Close the open underside of a lithium-ion pack for a garden robot. The user swaps the pack whole and must not be able to open it.

The case is flame-retardant PC-ABS. Its open edge is 66.4 × 75.6 mm outside, with 3 mm corners and a 1.6 mm wall. Take that edge as z = 0, z up into the case. The five cells, 0.23 kg in all, lie in round-bottomed cradles that stand practically at z = 0. Up to z = 2, cells and cradles stay within ±27 mm of the centre across the case and ±33 mm along it. From below, a foam pad of 52 × 62 mm presses against the pack. A fixed frame round the pad reaches up to z = −1.8.

The pack sits in a bay that is dry in use. 30,000 packs a year.

I use the same flame-retardant PC-ABS as the case, because the two can then be welded, and a welded pack can't be opened by its user.

The plate follows the case's outline and is 1.6 mm thick, like the wall it joins. That keeps it 0.2 mm above the frame below, less the weld's film. Inside its rim it stays flat on both sides: the cradles rest on it from above, and the foam pad backs it from below, so it needs no ribs.

For the weld the lid must sit true. A rim 2 mm high enters the case with 0.1 mm of play on each side. It leans in by 3 degrees, so it finds its way. The rim is about 1.2 mm thick and leaves 60.6 × 69.8 mm free inside, which doesn't bring it up against cells or cradles.

Flat on flat, an ultrasonic weld doesn't take reliably. So the plate's upper face has a pointed ridge all round, 0.4 mm high and 0.5 mm wide at its foot, with its middle 0.8 mm in from the plate's edge, under the middle of the case's wall. Melted out over the 1.6 mm wall, it leaves a film of about 0.07 mm, so the plate still clears the frame below by 0.13 mm.

It is moulded in a plain two-part tool, parted at the face that is welded.

CAD program (build123d, mm):

```python
"""Battery lid. Welded on from below; its rim centres it in the case.

The case's open edge, z = 0 in the brief, lies at z = CASE_FOOT = 68.8 here; z points up into the case.
"""

from build123d import *

DRAFT = 1
CASE_SIZE = (66.4, 75.6)
CASE_WALL = 1.6
CASE_FOOT = 68.8
RIDGE_W, RIDGE_H = 0.5, 0.4  # melts into the weld


def placed(origin, spots):
    return [(origin[0] + x, origin[1] + y) for x, y in spots]


def outline(points, r=0):
    face = Face(Wire.make_polygon(points))
    face = face if face.normal_at().Z > 0 else Face(Wire.make_polygon(points[::-1]))
    return face.fillet_2d(r, face.vertices()) if r else face


def oblong(at, length, width, r=0):
    return outline(placed(at, [(-length / 2, -width / 2), (length / 2, -width / 2), (length / 2, width / 2), (-length / 2, width / 2)]), r)


def grown(face, by):
    return Face(face.outer_wire().offset_2d(by, Kind.INTERSECTION)) if by else face


def drafted(face, root, tip, grow=0, draft=DRAFT):
    """The outline, grown by grow, extruded from root to tip with draft."""
    start = Pos(0, 0, root) * grown(face, grow)
    if not draft:
        return Solid.extrude(start, (0, 0, tip - root))
    upright = Solid.extrude_taper(start, (0, 0, abs(tip - root)), draft)
    return upright if tip > root else upright.mirror(Plane.XY.offset(root))


def case_plan():
    return oblong((0, 0), *CASE_SIZE, 3)


with BuildPart() as lid:
    add(drafted(case_plan(), CASE_FOOT, CASE_FOOT - CASE_WALL))
    # the weld's ridge, under the middle of the case's wall
    add(drafted(case_plan(), CASE_FOOT, CASE_FOOT + RIDGE_H, (RIDGE_W - CASE_WALL) / 2, 30) - drafted(case_plan(), CASE_FOOT, CASE_FOOT + RIDGE_H, -(RIDGE_W + CASE_WALL) / 2, -30))
    add(drafted(case_plan(), CASE_FOOT, CASE_FOOT + 2, -CASE_WALL - 0.1, 3) - drafted(oblong((0, 0), *(v - 2 * CASE_WALL - 2.6 for v in CASE_SIZE), 0.5), CASE_FOOT, CASE_FOOT + 2, draft=-1))

result = lid.part
```
